This standing axle carries a 160 mm wheel motor from one side. Heights z run from its inner end; angles from the clamp's flat jaw.

- Bearing 6002: z 2.2 to 11.2. Bearing 6003: z 37.7 to 47.7, with 0.8 mm below it for a wave washer.
- Stator hub, bore 17, 5 mm keyway at 0°: z 14.2 to 27.7, 15 N m.
- Seal for a 16 mm shaft: z 49.7 to 53.7.
- Clamp, 16 mm bore: z 59.4 to 101.4. Flat jaw 14 mm from the opposite wall, ends chamfered 1 mm.
- Cable, 7 mm, with an 8.7 x 9 ferrule standing at z 40.7. Three 2.2 mm wires and two 0.7 mm cores leave at 0°, z 32; four 0.7 mm cores leave by the inner end.
- Sensor holder on the inner end: two M2 screws, 10.2 circle, 90° and 255°, clocked within 0.5°.
- Assembly: a hollow guide pin, 15 mm across, leads the magnet rotor on. Its nose stands in a 6.2 H7 bore in the inner end.

Floor loads at z 22.7: 750 N, shocks 2,250 N, and 450 N sideways at 80 mm radius. 5,000 a year.

The worst section is where the clamp's flat begins, at z 59.2. A shock there gives 2,250 × 36.5 = 82 N m. With a bore of 8.8 the wall under the flat is 1.6 mm and the section modulus about 300 mm³, so the stress is 274 MPa before the notch. If the wheel is pushed sideways in the same moment, 450 N × 80 mm adds 36 N m, which makes 118 N m and 394 MPa. That calls for 42CrMo4, quenched and tempered, and 1 mm radii at both ends of the flat. The flat is a closed recess, so it also locates the axle lengthwise.

The axle is turned in steps from bar, and the journals are ground. A 21 mm collar stops the hub and surrounds the 8.2 x 7.4 wire window, where section would otherwise be short. The bore narrows to 8.3 at z 40.7 as a step for the ferrule, then to 6.2 for the thin cores. An M3 hole at z 45.2 lets a set screw hold the ferrule, under the 6003. An off-centre slot 2.5 wide clocks the sensor holder, which then fits one way only.

CAD program (build123d, mm):

```python
"""Axle. Hollow axle; z = 0 is its inner tip, and flat, set screw, window and keyway face +x.

BODY_L and names that end in _Z are heights above the motor's closed end, which lies 11.3 (AXLE_Z) below that tip.
"""

from math import cos, radians, sin, tan
from build123d import *

BODY_L = 65
LEAD_IN = 0.5
EDGE = 0.3
DRAFT = 3
BEARING_6003, UPPER_Z = (17, 35, 10, 22.8), 49
BEARING_6002, LOWER_Z = (15, 32, 9, 20.4), 13.5
JOURNAL_PLAY = 0.012
CLIP_15, CLIP_17 = (14.3, 2.2, 3.6), (16.2, 2.3, 3.8)  # DIN 471: groove, width of the ring, height of the lugs
CLIP_GROOVE_W = 1.1
CLIP_LAND = 1.1
WAVE_GAP = 0.8
HUB_Z = 25.5
HUB_L = 13.5
HUB_BORE = 17
KEY_W = 5
KEY_L = 12
KEY_DEPTH = 3
WEB_Z, KEY_Z = HUB_Z + HUB_L, HUB_Z + HUB_L / 2
AXLE_D, AXLE_OUT, TIP_CHAMFER = 16, 51, 1  # h7, for the split clamp of the chassis
FLAT_DEPTH, FLAT_FROM, FLAT_TO = 2, 5.5, 48  # from and to are heights above BODY_L
FLAT_ROOT_R = 1  # at both ends of the flat: the axle bends most at the lower one
CABLE_BORE = 8.8
COLLAR_D, CORE_WAY_D = 21, 8.3  # the cable's ferrule stands on the step down to the way for its cores
LEAD_BORE = 6.2  # H7: takes the encoder's cores, and the nose of the guide pin that leads the rotor on
WINDOW_W, WINDOW_H, WINDOW_R, WINDOW_Z = 8.2, 7.4, 2.2, 43.4  # way out for the wires
TIP_SCREW_D = 2
TIP_SCREW_PCD = 10.2
TIP_SCREW_TURNS = (90, 255)
TIP_SLOT_W, TIP_SLOT_DEPTH, TIP_SLOT_Y = 2.5, 0.8, 0.8  # across the tip and off its centre; it clocks the holder
TIP_THREAD_DEPTH, TIP_DRILL_D, TIP_DRILL_DEPTH = 4, 1.6, 5.2  # M2
AXLE_Z, TIP_Z = LOWER_Z - CLIP_GROOVE_W - CLIP_LAND, BODY_L + AXLE_OUT
COLLAR_Z, BORE_FOOT_Z = UPPER_Z - WAVE_GAP, WINDOW_Z - WINDOW_H / 2 - LEAD_IN
JACKET_Z = 52
FERRULE_L = 9
SET_SCREW_D = 3
SET_SCREW_Z = JACKET_Z + FERRULE_L / 2
UP = (Align.CENTER, Align.CENTER, Align.MIN)


def slope(length, angle=DRAFT):
    return length * tan(radians(angle))


def turned(x, y, angle):
    a = radians(angle)
    return x * cos(a) - y * sin(a), x * sin(a) + y * cos(a)


TIP_SCREWS = [turned(TIP_SCREW_PCD / 2, 0, angle) for angle in TIP_SCREW_TURNS]


def outline(corners, plane=Plane.XZ):
    """A sketch through corners (u, v) or (u, v, radius)."""
    with BuildSketch() as sketch:
        with BuildLine():
            Polyline([c[:2] for c in corners], close=True)
        make_face()
        for u, v, radius in (c for c in corners if len(c) == 3):
            fillet(sketch.vertices().sort_by_distance((u, v, 0))[0], radius)
    return plane * sketch.sketch


def blind_thread(d, depth, drill_d, drill_depth):
    """A tapped hole from z = 0 down, with its countersink and the drill's point."""
    mouth, point = d / 16, slope(drill_d / 2, 20)
    with BuildPart() as hole:
        revolve(outline([(0, 0), (d / 2 + mouth, 0), (d / 2, -mouth), (d / 2, -depth), (drill_d / 2, -depth),
                         (drill_d / 2, -drill_depth), (0, -drill_depth - point)]), Axis.Z)
    return hole.part


def clip_groove(r, clip, z):
    """Corners of a circlip's groove that ends at z."""
    return [(r, z - CLIP_GROOVE_W), (clip[0] / 2, z - CLIP_GROOVE_W), (clip[0] / 2, z), (r, z)]


lower, upper = (BEARING_6002[0] - JOURNAL_PLAY) / 2, (BEARING_6003[0] - JOURNAL_PLAY) / 2
seat, collar, r, bore = HUB_BORE / 2, COLLAR_D / 2, AXLE_D / 2, LEAD_BORE / 2
shoulder, journal_end = LOWER_Z + BEARING_6002[2], UPPER_Z + BEARING_6003[2]
section = [
    (bore + LEAD_IN, AXLE_Z), (lower - EDGE, AXLE_Z), (lower, AXLE_Z + EDGE), *clip_groove(lower, CLIP_15, LOWER_Z), (lower, shoulder),
    (seat - EDGE, shoulder), (seat, shoulder + EDGE), *clip_groove(seat, CLIP_17, HUB_Z),
    (seat, WEB_Z), (collar, WEB_Z), (collar, COLLAR_Z), (upper, COLLAR_Z),
    (upper, journal_end), (r, journal_end + LEAD_IN), (r, TIP_Z - TIP_CHAMFER), (r - TIP_CHAMFER, TIP_Z),
    (CABLE_BORE / 2 + EDGE, TIP_Z), (CABLE_BORE / 2, TIP_Z - EDGE), (CABLE_BORE / 2, JACKET_Z), (CORE_WAY_D / 2, JACKET_Z),
    (CORE_WAY_D / 2, BORE_FOOT_Z), (bore, BORE_FOOT_Z - slope(CORE_WAY_D / 2 - bore, 20)), (bore, AXLE_Z + LEAD_IN)]
thread = blind_thread(TIP_SCREW_D, TIP_THREAD_DEPTH, TIP_DRILL_D, TIP_DRILL_DEPTH)
with BuildPart() as axle:
    revolve(outline([(x, z - AXLE_Z) for x, z in section]), Axis.Z)
    with BuildSketch(Plane.XZ):
        with Locations((r - FLAT_DEPTH, BODY_L + FLAT_FROM - AXLE_Z)):
            RectangleRounded(r, FLAT_TO - FLAT_FROM, FLAT_ROOT_R, align=(Align.MIN, Align.MIN))
    extrude(amount=r, both=True, mode=Mode.SUBTRACT)
    with BuildSketch(Plane.YZ):
        with Locations((0, WINDOW_Z - AXLE_Z)):
            RectangleRounded(WINDOW_W, WINDOW_H, WINDOW_R)
    extrude(amount=collar, mode=Mode.SUBTRACT)
    with BuildSketch(Plane.YZ.offset(seat - KEY_DEPTH)):
        with Locations((0, KEY_Z - AXLE_Z)):
            SlotOverall(KEY_L, KEY_W, rotation=90)
    extrude(amount=KEY_DEPTH, mode=Mode.SUBTRACT)
    with Locations(Plane.YZ.offset(upper)), Locations((0, SET_SCREW_Z - AXLE_Z)):
        CounterSinkHole(SET_SCREW_D / 2, SET_SCREW_D / 2 + EDGE, upper, 90)
    with Locations(*TIP_SCREWS):
        add(thread, rotation=(180, 0, 0), mode=Mode.SUBTRACT)
    with Locations((0, TIP_SLOT_Y)):
        Box(AXLE_D, TIP_SLOT_W, TIP_SLOT_DEPTH, align=UP, mode=Mode.SUBTRACT)

result = axle.part
```
